Each fin of our submarine turns on a ground stainless shaft, 4.96 mm in diameter, which leaves the hull through a brass gland. We want a bearing at the gland's outer end that also keeps the fin's root from rubbing on the brass.

The gland's face is 10 mm across. Its recess is 7.5 mm in diameter and 7.2 deep, and an O-ring of 1.5 mm cord lies at the bottom and must not be crushed endways. The fin's root stands 1 mm off the gland's face.

The shaft swings ±30° at up to 375° per second, in lake water with no grease. A knock on the fin can press the shaft sideways with about 300 N. There are five glands in the boat, and we build one boat.

Water is the only lubricant, so I turn the bush from acetal, which runs on steel without grease and swells little.

It is 7.58 mm in diameter, a press of 0.08 mm in the recess. The press closes the bore, so I make that 5.1 mm: it still turns freely on the 4.96 mm shaft.

The body is 5 mm long. That leaves 2.2 mm at the bottom of the recess for the 1.5 mm O-ring, which therefore isn't squeezed endways. With the flange, the bore is 5.8 mm long, and 300 N gives 300/(5.1 × 5.8) = 10 MPa, which acetal bears easily.

The flange covers the gland's 10 mm face and is 0.8 mm thick. In the 1 mm gap it leaves 0.2 mm of end play, and takes the push when the fin is pressed inward. The outer mouth of the bore is chamfered by 0.3 mm for the shaft, and the inner end of the body is tapered to start the press.

The part in FreeCAD (millimetres):

```python
"""Gland bush."""

import FreeCAD as App
import Part
from FreeCAD import Vector

LEAD_IN = 0.5
GLAND_D = 10
GLAND_SEAT_D = 7.5
BUSH_LENGTH, BUSH_FLANGE, BUSH_BORE, BUSH_PRESS = 5, 0.8, 5.1, 0.08


def turned(points):
    """The half section (radius, z) of a piece that is round about z."""
    corners = [Vector(r, 0, z) for r, z in points]
    profile = Part.Face(Part.makePolygon(corners + corners[:1]))
    return profile.revolve(Vector(0, 0, 0), Vector(0, 0, 1), 360)


bore = BUSH_BORE
d = GLAND_SEAT_D + BUSH_PRESS
length = BUSH_LENGTH
flange_d = GLAND_D
flange = BUSH_FLANGE

result = turned([(bore / 2 + 0.3, flange), (flange_d / 2, flange), (flange_d / 2, 0), (d / 2, 0), (d / 2, LEAD_IN - length), (d / 2 - 0.3, -length),
                 (bore / 2, -length), (bore / 2, flange - 0.3)])
Part.show(result)
```
